A 29 g lithium pouch cell, 67 x 37 mm, lies above the circuit board of a robot car, and ribs in the body press on it from above. Its underside has to stay 4.2 mm over the board without rattling when the car hits a chair leg. Between the radio module and the next cushion, a flat patch of board about 32 mm long is free under the cell's full width. The builder fits the support by hand, with no glue pot.

A soft support suits a pouch that already has hard ribs on its other side. The pad is foam, 6 mm thick when free. The 4.2 mm gap squeezes it by 30%, so it keeps pushing the cell against the body's ribs even if the heights vary by a few tenths.

It measures 22 x 32 mm, which spreads the push over about 700 mm² and stays inside the cell's width and the free patch. A plain outline can be die cut from sheet that already has its adhesive, and that side goes toward the board. The corners are rounded to 2 mm, so they don't peel as easily as sharp ones.

The part in CadQuery (millimetres):

```python
"""Cell pad."""

import cadquery as cq

PAD_L = 22
PAD_W = 32
PAD_R = 2
PAD_T = 6

result = (
    cq.Workplane("XY")
    .rect(PAD_L, PAD_W)
    .extrude(PAD_T)
    .edges("|Z")
    .fillet(PAD_R)
)
```
